- Pushes a robot's leg bar back when someone folds the linkage flat by hand; otherwise it touches nothing.
- Datum: centre of its holder's flat face, mm. The holder is 15 wide, with two M2 screws 10 apart on a level line.
- Folded flat, the bar's edge comes to 0.6 behind the plane of that face, 27.9 along from the centre. There is free space behind the plane beyond the holder.
- The bar is 3 high, and its underside is level with a line 2.5 below the screws.
- A post's corner stands 0.9 in front of the plane, 11.5 along.
- Wanted: 1 to 3 N of push, with no lasting set.
- 40 a year.

The bar needs a soft push over about a millimetre, with under 0.9 mm of room at the post. That calls for a thin flat cantilever: 0.4 mm hard 301 strip, laser-cut and deburred. It leaves 0.5 mm to the post's corner.

The strip is 5 high, so it covers the whole height of the bar, and 40 long. One end is level with the holder's edge; the other reaches 32.5 from the centre, past the point where the bar presses. From the holder's edge to that point is 20.4 mm, which gives 1.8 N/mm. The bar's edge pushes it back by 0.6 plus its own 0.4 thickness, so the push is about 1.8 N.

The stress at the holder's edge is 1.8 x 20.4 / 0.133 = 275 MPa, far below where hard 301 takes a set. Two 2.2 mm holes hold it.

CAD program (build123d, mm):

```python
"""Leaf spring. Free until the linkage is folded almost flat by hand. Flat, the bar presses it 4.6 short of its tip and bends it
1 mm there, and 1.8 N push the bar back."""

from build123d import *

M2_CLEAR = 2.2
HOLDER_W = 15
HOLDER_PITCH = 10
LEAF_L, LEAF_H, LEAF_T = 40, 5, 0.4
SIDES = (-1, 1)


def holes(places, d):
    """Takes round holes out of the open sketch."""
    with Locations(*places):
        Circle(d / 2, mode=Mode.SUBTRACT)


with BuildPart() as leaf:
    with BuildSketch():
        with Locations(((HOLDER_W - LEAF_L) / 2, 0)):
            RectangleRounded(LEAF_L, LEAF_H, 0.5)
        holes([(s * HOLDER_PITCH / 2, 0) for s in SIDES], M2_CLEAR)
    extrude(amount=LEAF_T)

result = leaf.part
```
